An emergency stop button sits in the rear wall of a mobile robot that backs up to a charging dock. The button fits a 22 mm panel hole. Its head is 30 mm across, its top stands 39 mm above the panel it is mounted on, and it is released by turning. The robot's charging contacts stand 11.3 mm proud of the wall's outer face, and a flat dock must touch them before it touches the button; yet the head must stay proud enough to be struck with a palm. This part holds the button at the right depth behind the 1.2 mm steel wall and takes the blow. Fingers need at least 12 mm all round the head. 200 are made a year.

The button has to be sunk by 39 mm less about 10. A cup 30 mm deep overall, with a 1.2 mm floor, puts the mounting face 28.8 mm below the wall's outer face. The head then stands 10.2 mm proud, 1.1 mm behind the contacts.

An outside diameter of 64 mm leaves 61.6 mm inside, which is 15.8 mm round the head for fingers. The floor has a 22.3 mm hole for the button's neck.

A round cup can be spun from a flat DC01 blank over a simple former, so 200 a year need no matched drawing tools. A folded box would have four corner seams to weld and grind. The inside corner radius of 3 mm lets the metal flow round and is easy to wipe. The rim ends flush with the wall, is welded into it and ground, and the coating covers both.

CAD program (build123d, mm):

```python
"""Stop cup. Sinks the stop button into the rear wall. Its floor lies on z = 0."""

from build123d import *

SKIN = 1.2  # shell sheet
CUP_D = 64
CUP_DEPTH = 30
CUP_R = 3
STOP_HOLE = 22.3


def outline(points):
    face = Face(Wire.make_polygon([(x, y, 0) for x, y in points]))
    return Sketch([face if face.normal_at().Z > 0 else -face])


def strip(points, t, r=None):
    """The section of a folded sheet. The points follow one face, the metal lies to their left, and r is the inside radius (t if left out)."""
    near = [Vector(*p) for p in points]
    ways = [(b - a).normalized() for a, b in zip(near, near[1:])]
    lefts = [Vector(-w.Y, w.X) for w in ways]
    far = [p + (a + b) * (t / (1 + a.dot(b))) for p, a, b in zip(near, lefts[:1] + lefts, lefts + lefts[-1:])]
    with BuildSketch() as section:
        add(outline([(p.X, p.Y) for p in near + far[::-1]]))
        for p, q, a, b in zip(near[1:], far[1:], ways, ways[1:]):
            outer, inner = (p, q) if a.cross(b).Z > 0 else (q, p)
            fillet(section.vertices().sort_by_distance(outer)[0], (r or t) + t)
            fillet(section.vertices().sort_by_distance(inner)[0], r or t)
    return section.sketch


with BuildPart() as cup:
    revolve(Plane.XZ * strip([(STOP_HOLE / 2, 0), (CUP_D / 2, 0), (CUP_D / 2, CUP_DEPTH)], SKIN, CUP_R), axis=Axis.Z)

result = cup.part
```
